One hose of a tilt cylinder connects at the rod end but feeds the base end, and this pipe carries its oil along the outside of the barrel. The datum is the tube stop inside an SAE J514 flareless elbow for 5/8 in tube. From there the pipe runs parallel to the barrel, then turns square and ends at the floor of a 16 mm socket, 6 mm deep. That floor lies 457 mm along and 66 mm up from the datum. A clamp grips the upright leg between 31 and 55 mm up and needs straight tube there. Pressure is 200 bar, and the passage must be at least 10 mm. It is exposed to weather and knocks. We need 500 a year.

The elbow settles the outside diameter, 15.875 mm. Seamless S355-class tube with a 2 mm wall leaves 11.9 mm for the oil and sees 71 MPa of hoop stress at 200 bar.

One bend makes the whole shape, so there is no joint between the two ends. Its radius is 30 mm on the centreline: the upright leg is then straight from 30 mm up, just below the clamp. A wider bend would put the clamp on curved tube. The long leg stays straight into the elbow, so the nut and cutting ring slide on and seat squarely. The upper end stays plain and is brazed into its socket with a gap of about 0.06 mm all round.

The part in CadQuery (millimetres):

```python
"""Transfer line. The origin is where the centrelines of the two legs would cross, with z up; the tube stop in the elbow, the brief's datum, is at x = LINE_RUN."""

from math import cos, radians
import cadquery as cq

TUBE, BEND_R = 15.875, 30
TUBE_WALL = 2
LINE_R, LINE_ANGLE = 74, 60
LINE_Z = LINE_R * cos(radians(LINE_ANGLE))
STEM_X, BASE_PORT_X, HOSE_Z = -507, -24, 110
CUBE = 26
SOCKET_DEPTH = 6
SOCKET_Z = HOSE_Z - CUBE / 2 + SOCKET_DEPTH
ELBOW_TIP = -35
TUBE_STOP = ELBOW_TIP + 9
LINE_RISE, LINE_RUN = SOCKET_Z - LINE_Z, BASE_PORT_X + TUBE_STOP - STEM_X

path = (
    cq.Workplane("XZ")
    .moveTo(0, LINE_RISE)
    .lineTo(0, BEND_R)
    .tangentArcPoint((BEND_R, 0), relative=False)
    .lineTo(LINE_RUN, 0)
)

line = (
    cq.Workplane("XY", origin=(0, 0, LINE_RISE))
    .circle(TUBE / 2)
    .circle(TUBE / 2 - TUBE_WALL)
    .sweep(path)
)

result = line
```
